The toy robot's legs swing 100° about this shaft, which carries the lift gear's torque out to both of them. Everything is symmetrical about the centre plane.

The gear and its switch cam sit within 14.3 mm of the centre and have hexagonal bores, 5.1 mm across flats. The legs have matching hexagonal seats from 15.2 to 42 mm on each side. Beyond them, from 42 to 50 mm, acetal bushes with 4.9 mm hexagonal bores are pressed on from outside. They turn in fixed towers, whose outer faces are at 54 mm.

The shaft is pushed in from one side, through tower, legs, gear and cam, once the legs are in place; the bushes follow. A clutch limits the torque to about 1 N m, and the raised parts weigh about 0.5 kg. Indoor use; 50,000 shafts a year.

Every bore on the shaft is a hexagon, so a plain hexagon bar drives gear, cam and legs without keys or cross pins. It is 5 mm across flats: 0.1 mm loose in gear and legs, and 0.1 mm tight in the bushes, which grip it and so keep it in place endwise.

If one leg took the whole 1 N m, the torsional stress would be 1,000 / (0.188 × 5³) = 43 MPa. That is low for cold-heading steel. The length is 100 mm, so the ends finish level with the bushes.

The header cuts the blank from wire that is already drawn to the 5 mm hexagon, since its dies can't fill sharp corners over a length of 100 mm. The same machine points both ends over 1.5 mm, down to 4 mm diameter. A 4 mm tip finds its way through the loose hexagons and into the tight bushes.

The model, in build123d:

```python
"""Lift shaft."""

from math import copysign, cos, radians, sin, sqrt
from build123d import *

DRAFT = 1
ARC = -1  # in place of a corner's radius: the outline runs through this point on an arc
HEX = 5
HEX_L = 100
HEX_POINT = 1.5


def plane(axis, level):
    return {"x": Plane.YZ.offset(level), "y": Plane.XZ.offset(-level), "z": Plane.XY.offset(level)}[axis]


def polar(centre, radius, angle):
    return centre[0] + radius * cos(radians(angle)), centre[1] + radius * sin(radians(angle))


def hexagon(centre, flats, turn=0):
    return [polar(centre, flats / sqrt(3), turn + 60 * k) for k in range(6)]


def sketch(axis, level, outline, inset=0):
    """The outline, drawn in by inset, with its corners rounded."""
    spots, radii = [Vector(*corner[:2]) for corner in outline], [(*corner, 0)[2] for corner in outline]
    sense = copysign(1, sum(a.cross(b).Z for a, b in zip(spots, spots[1:] + spots[:1])))
    corners, rounds = [], []
    for k, spot in enumerate(spots):
        into, out = (spot - spots[k - 1]).normalized(), (spots[(k + 1) % len(spots)] - spot).normalized()
        inward = Vector(0, 0, sense).cross(into + out) / ((into + out).length if radii[k] == ARC else 1 + into.dot(out))
        corners.append(spot + inward * inset)
        rounds.append(radii[k] - inset * copysign(1, sense * into.cross(out).Z) if radii[k] > 0 else 0)
    with BuildSketch(plane(axis, level)) as drawn:
        with BuildLine():
            for k, corner in enumerate(corners):
                if radii[k] == ARC:
                    ThreePointArc(corners[k - 1], corner, corners[(k + 1) % len(corners)])
                elif radii[k - 1] != ARC:
                    Line(corners[k - 1], corner)
        make_face()
        for corner, radius in zip(corners, rounds):
            if radius > 0.25:
                fillet(drawn.vertices().sort_by_distance(corner)[0], radius)
    return drawn.sketch


def drafted(face, axis, start, end, angle):
    """The face extruded from start to end, narrowing by the draft angle on its way."""
    way = Vector(*[copysign(axis == name, end - start) for name in "xyz"])
    solid = Solid.extrude(face.face(), way * abs(end - start))
    if not angle:
        return solid
    sides = [side for side in solid.faces() if abs(side.normal_at().dot(way)) < 0.5]
    return solid.draft(sides, Plane(face.face().center(), z_dir=way), angle)


def prism(axis, outline, start, end, inset=0, angle=DRAFT):
    return drafted(sketch(axis, start, outline, inset), axis, start, end, angle)


def slab(axis, outline, start, end, inset=0):
    """A straight prism, without draft."""
    return prism(axis, outline, start, end, inset, 0)


def turn_profile(*corners):
    """Revolves (radius, z) corners about z."""
    revolve(sketch("y", 0, list(corners)), Axis.Z)


def lift_shaft_profile():
    corner, tip, end = HEX / sqrt(3), HEX / 2 - 0.5, HEX_L / 2
    return [(0, -end), (tip, -end), (corner, HEX_POINT - end), (corner, end - HEX_POINT), (tip, end), (0, end)]


with BuildPart() as shaft:
    turn_profile(*lift_shaft_profile())
    add(slab("z", hexagon((0, 0), HEX), -HEX_L / 2, HEX_L / 2), mode=Mode.INTERSECT)

result = shaft.part
```
